Purpose: catch finished brass locks as they're let go, and pass them on to a spout.

- Slope: 45°. Datum: the upper of two M5 threads in the side of a mounting block; the second is 30 further down the slope.
- The block's face is upright and parallel to the slope. The locks fall 35 mm from it.
- Lock: 40 long across the chute, 18 wide, 32 high, under 0.3 kg. It lands 50 to 75 down the slope from the datum after a fall of about 75.
- Spout: fits under the chute, its upper face 32 below the datum, measured square to the slope. Two M4 screws, 60 down the slope, 25 each side of the middle.
- One lock every 6 s; 12 chutes a year.

Brass bodies hit and rub the floor all day and would wear through a coat, so the chute is bare stainless 304, passivated. It is laser cut and folded from 1.5 mm sheet into a channel 110 long, 70 wide and 45 high.

Inside it is 67 wide, which leaves 13.5 mm on each side of a centred 40 mm lock. The landing zone ends at the channel's lower end, where the spout takes over; the two overlap there.

Raised M4 heads would be in the way of the locks. At 25 from the middle their inner edge would be at 21, and a centred lock's end is at 20. But nothing centres the locks: one that lies more than about 1 mm off could strike a head, and the channel lets it lie 13.5 mm off. So the two M4 holes are countersunk from inside, 90° and 9 mm wide, for flush countersunk screws (ISO 10642). Their cones reach through the 1.5 mm floor and are still 6 mm wide at its underside, so the spout's designer is asked for a 90° countersink 6.5 mm wide at each hole in its upper face.

Two M5 screws hold one wall to the block from inside. The same holes run through the opposite wall, so that the key can reach them. Whether the fall marks the brass must be tested.

CAD program (build123d, mm):

```python
"""Chute. x runs down the slope from the upper end, y across from the middle, z square to the slope from the floor's underside. The brief's datum lies at (35, -35, 32)."""

import math
from build123d import *

X, Y, Z = Vector(1, 0, 0), Vector(0, 1, 0), Vector(0, 0, 1)
CUT, UP = Mode.SUBTRACT, (Align.CENTER, Align.CENTER, Align.MIN)


def span(half, middle=0):
    return middle - half, middle + half


def grid(x, y, z):
    """Every point that the given values, or lists of values, make."""
    xs, ys, zs = (v if isinstance(v, (list, tuple)) else [v] for v in (x, y, z))
    return [(a, b, c) for a in xs for b in ys for c in zs]


CLEAR = {3: 3.4, 4: 4.5, 5: 5.5, 6: 6.6, 8: 9, 10: 11, 12: 13.5}
CHUTE_W = 70
CHUTE_T = 1.5
CHUTE_L = 110
CHUTE_SCREWS = (35, 65)
CHUTE_SCREW_Z = 32
SPOUT_SCREWS = grid(95, span(25), CHUTE_T)  # on the floor's upper face
SPOUT_SINK = 9  # takes an M4 countersunk head flush


def block(x, y, z, mode=Mode.ADD):
    with Locations((x[0], y[0], z[0])):
        Box(x[1] - x[0], y[1] - y[0], z[1] - z[0], align=Align.MIN, mode=mode)


def rounds(points, way, d, length, mode=Mode.ADD):
    with Locations(*[Plane(p, z_dir=way) for p in points]):
        Cylinder(d / 2, length, align=UP, mode=mode)


def drilled(points, way, d, depth):
    rounds(points, way, d, depth, CUT)


def countersunk(points, way, d, wide, depth):
    """A hole with a 90 degree countersink, which is wide at the points."""
    drilled(points, way, d, depth)
    with Locations(*[Plane(p, z_dir=way) for p in points]):
        Cone(wide / 2, d / 2, (wide - d) / 2, align=UP, mode=CUT)


def flange(middle, out, up, width, leg, t, angle=90, ears=0):
    """A fold of inside radius t. It starts at middle, on the outer face of a flat that runs toward out, and turns toward up; its leg is wider by ears."""
    plane, a = Plane(middle, x_dir=out, z_dir=out.cross(up)), math.radians(angle)
    rim = lambda r, turn, on=0: (r * math.sin(turn) + on * math.cos(turn), 2 * t - r * math.cos(turn) + on * math.sin(turn))
    with BuildSketch(plane) as bend:
        with BuildLine():
            for r in (t, 2 * t):
                ThreePointArc(rim(r, 0), rim(r, a / 2), rim(r, a))
            for turn in (0, a):
                Line(rim(t, turn), rim(2 * t, turn))
        make_face()
    with BuildSketch(plane) as straight:
        Polygon(rim(2 * t, a), rim(2 * t, a, leg), rim(t, a, leg), rim(t, a), align=None)
    extrude(bend.sketch, width / 2, both=True)
    extrude(straight.sketch, width / 2 + ears, both=True)


def trough(length, width, height, t):
    """A channel along x, on z = 0."""
    block((0, length), span(width / 2 - 2 * t), (0, t))
    for out in (Y, -Y):
        flange(X * (length / 2) + out * (width / 2 - 2 * t), out, Z, length, height - 2 * t, t)


def chute_screws(xs=CHUTE_SCREWS):
    return grid(xs, -CHUTE_W / 2, CHUTE_SCREW_Z)


with BuildPart() as chute:
    trough(CHUTE_L, CHUTE_W, 45, CHUTE_T)
    drilled(chute_screws(), Y, CLEAR[5], CHUTE_W)  # the key passes through the other wall
    countersunk(SPOUT_SCREWS, -Z, CLEAR[4], SPOUT_SINK, CHUTE_T)  # the locks slide over these heads; the cones go on into the spout

result = chute.part
```
